A pair of these plates carries the cable holder of a hand press. Datum: drive pin axis; x toward the holder, y toward the handles.

- Pins through the plate: drive 4.9 mm at (0, 0); guide 3.9 mm at (22.5, −13.2); holder rivet 3.9 mm at (40.3, −13.2).
- The plates lie against an 8.4 mm tongue, between head plates 14.8 mm apart.
- Stroke 8.5 mm. Fixed things shift along the plate, from open to shut:
  - 3.9 mm pin, y −12.5, x 1.1 to 9.6; must not touch.
  - 9 mm roller above the plate, axis y 0, x 17.3 to 25.8.
  - Land below, at y −18.05, its outer end x −25.5 to −17, 9.8 mm long.
  - 5 mm stud, y −5.5, x −17.7 to −9.2; must clear.
- Load per plate, shut: 1.25 kN at the drive pin, 0.9 kN at roller and at land.
- 40,000 a year.

There is 3.2 mm of room beside the tongue, so the plate is 3 mm C45, blanked and hardened. The hardness is for the roller: 0.9 kN on a 3 mm edge gives about 1550 MPa of contact pressure.

The upper edge runs flat at y −4.5 under the roller and rises to 5.7 round the drive pin, leaving 3.2 mm of steel above its 5 mm hole. That hole is shaved, to keep play to 0.1 mm.

The lower edge is straight at y −18 and rides on the land. The tail reaches x −18.5, so 1.3 mm of its straight edge, short of the rounded corner, still lies on the land when open. Its top is cut down to y −9, 1 mm below the stud. That leaves 9 mm of height, and 0.9 kN at 11 mm bends its root to about 240 MPa.

A slot 4.6 mm wide passes the fixed pin with 0.35 mm to spare all round.

The part in CadQuery (millimetres):

```python
"""Slider plate. The origin lies 25 mm from the drive pin's axis, toward the holder; x and y point as in the brief."""

import cadquery as cq

SLIDER_T = 3
SPAN = 25
TO_SHUT, TO_OPEN = 0.8, 7.7  # travel of the slider each way
DRIVE = (-SPAN, 0)
GUIDE = (-2.5, -13.2)
MIDDLE = (-16.2, -12.5)
HOLDER_RIVET = (15.3, -13.2)
BIG_HOLE = 5
SMALL_HOLE = 4
FRONT_Y = -18
ROLLER_D = 9
SLIDER_Y1, SLIDER_X, TAIL_X, TAIL_Y = -2.9, 19.8, -43.5, -9
SLIDER_OUTLINE = [(SLIDER_X, FRONT_Y, 1.5), (SLIDER_X, -8.5, 2), (14, SLIDER_Y1, 2), (8, SLIDER_Y1, 3), (4, -ROLLER_D / 2, 3), (-10.5, -ROLLER_D / 2, 4),
                  (-22.7, 5.7, 5.7), (-31, 5.7, 5.7), (-31, TAIL_Y, 3), (TAIL_X, TAIL_Y, 3), (TAIL_X, FRONT_Y, 1.5)]
MIDDLE_SLOT = (MIDDLE, TO_OPEN, TO_SHUT, 4.6)  # clears the pin that ties the head plates together


def outline(corners, thickness):
    """A polygonal plate with rounded corners."""
    body = cq.Workplane("XY").polyline([c[:2] for c in corners]).close().extrude(thickness)
    for x, y, radius in corners:
        body = body.edges(cq.selectors.NearestToPointSelector((x, y, thickness / 2))).fillet(radius)
    return body


def slot(centre, back, ahead, width):
    return (
        cq.Workplane("XY")
        .center(centre[0] + (ahead - back) / 2, centre[1])
        .slot2D(back + ahead + width, width)
        .extrude(SLIDER_T)
    )


plate = outline(SLIDER_OUTLINE, SLIDER_T).cut(slot(*MIDDLE_SLOT))

result = (
    plate.faces(">Z").workplane(origin=(0, 0, SLIDER_T))
    .pushPoints([DRIVE]).hole(BIG_HOLE)
    .pushPoints([GUIDE, HOLDER_RIVET]).hole(SMALL_HOLE)
)
```
